On top of a hydraulic power unit, one block has to join the pressure line, the press's hose, a gauge and a relief valve.

Datum: the vertical axis of the pressure inlet, at the block's mid height; y runs to the back.

- Inlet: G1/2 from below, on a swivel fitting that alone carries the block.
- Press hose: G1/2 on top, same axis, hanging 3 kg on it.
- Gauge: G1/4 to the right, at y = 0.
- Return hose: G1/2 to the left, at y = 30, its fitting seating at x = −15.
- Relief cartridge: from the back at mid height, in a size 10 cavity with a 7/8-14 thread, 34 deep to the end of its 15.87 nose. Pressure comes in at the nose and leaves by the side, 16 to 21 below the face. Where it sits across the back is yours to choose.

Design for 205 bar, pulsating, in a dusty hall. Fittings get undone now and then. 300 a year.

Straight drillings can do everything here without a single blanking plug. The inlet runs right through to the hose port. The gauge's 9 mm drilling goes on into that bore, and on its way crosses the 8 mm feed to the cartridge's nose. With the back face at y = 50, the return port at y = 30 meets the cavity 20 deep, where the cartridge lets its oil out.

The block is 60 x 65 x 40. Two G1/2 threads, tapped 18.5 deep from top and bottom, just fit the height. The cavity sits at x = 23, clear of the return port.

The thinnest outer wall under pressure is 4.5, beside the inlet thread. Against a radius of 10.5 that is a thick wall, so take it as a ring of 15 outer radius: 20.5 × (15² + 10.5²) / (15² − 10.5²) = 60 N/mm² at the bore. Crossing holes can treble that, too much for aluminium under pulsation but not for C45. Steel threads also stand being undone. It is milled, then zinc plated against rust with its ports plugged.

CAD program (OpenSCAD, mm):

```openscad
// Valve block.

$fn = 96;
eps = 0.01;

// Tapped bore, tap depth, tap drill, drill depth
G14 = [13.16, 15.5, 11.8, 18];  // tap depths with two pitches for the tap's lead
G12 = [20.96, 18.5, 19, 21.5];
UNF_7_8 = 22.23;
DRILL_POINT = 140;
LEAD_IN = 0.5;
BLOCK_W = 60;
BLOCK_L = 65;
BLOCK_H = 40;
BLOCK_EDGE = 15;
BLOCK_CHAMFER = 0.5;
BLOCK_RIGHT = BLOCK_W - BLOCK_EDGE;
BLOCK_BACK = BLOCK_L - BLOCK_EDGE;
TANK_PORT_Y = 30;
CAVITY_X = 23;
GALLERY_D = 8;
GAUGE_GALLERY_D = 9;
TANK_GALLERY_L = 29;
CAVITY_MOUTH_D = 23.8;  // size 10 two-way cavity
CAVITY_MOUTH_L = 3.2;
CAVITY_THREAD_L = 17;
CAVITY_D = 20.5;
CAVITY_L = 23.5;
CAVITY_NOSE_D = 15.87;
CAVITY_NOSE_L = 34;

function point_length(d, angle = DRILL_POINT) = d / 2 / tan(angle / 2);

// Places whose z points out of the block
module inlet_port() translate([0, 0, -BLOCK_H / 2]) rotate([180, 0, 0]) children();
module service_port() translate([0, 0, BLOCK_H / 2]) children();
module tank_port() translate([-BLOCK_EDGE, TANK_PORT_Y, 0]) rotate([0, -90, 0]) children();
module gauge_port() translate([BLOCK_RIGHT, 0, 0]) rotate([0, 90, 0]) children();
module cavity_place() translate([CAVITY_X, BLOCK_BACK, 0]) rotate([-90, 0, 0]) children();

module bore(d, top, bottom) {
    translate([0, 0, bottom])
        cylinder(d = d, h = top - bottom + eps);
}

// A blind hole, and the drill's point beyond.
module drilled(d, depth) {
    rotate_extrude()
        polygon([
            [0, eps],
            [0, -depth - point_length(d)],
            [d / 2, -depth],
            [d / 2, eps]
        ]);
}

module lead_in(d, top) {
    translate([0, 0, top - LEAD_IN])
        cylinder(d1 = d, d2 = d + 2 * (LEAD_IN + eps), h = LEAD_IN + eps);
}

module tapped(thread) {
    bore(thread[0], 0, -thread[1]);
}

// An ISO 228 port under the current place.
module port(thread) {
    tapped(thread);
    drilled(thread[2], thread[3]);
}

module block() {
    c = 2 * BLOCK_CHAMFER;
    translate([BLOCK_W / 2 - BLOCK_EDGE, BLOCK_L / 2 - BLOCK_EDGE, 0])
        hull() {
            cube([BLOCK_W, BLOCK_L - c, BLOCK_H - c], center = true);
            cube([BLOCK_W - c, BLOCK_L, BLOCK_H - c], center = true);
            cube([BLOCK_W - c, BLOCK_L - c, BLOCK_H], center = true);
        }
}

// Size 10 cavity, with lead-ins for both O-rings
module cavity() {
    bore(CAVITY_MOUTH_D, 0, -CAVITY_MOUTH_L);
    lead_in(CAVITY_MOUTH_D, 0);
    bore(CAVITY_NOSE_D, -CAVITY_L, -CAVITY_NOSE_L);
    lead_in(CAVITY_NOSE_D, -CAVITY_L);
    bore(UNF_7_8, 0, -CAVITY_THREAD_L);
    bore(CAVITY_D, 0, -CAVITY_L);
    drilled(GALLERY_D, BLOCK_BACK);
}

difference() {
    block();

    // G1/2 ports; one drilling joins the inlet and service ports
    inlet_port() tapped(G12);
    service_port() tapped(G12);
    cylinder(d = G12[2], h = BLOCK_H + 2 * eps, center = true);
    tank_port() port(G12);

    // G1/4 port; its drilling also feeds the relief valve
    gauge_port() {
        port(G14);
        bore(GAUGE_GALLERY_D, 0, -BLOCK_RIGHT);
    }

    tank_port() drilled(GALLERY_D, TANK_GALLERY_L);
    cavity_place() cavity();
}
```
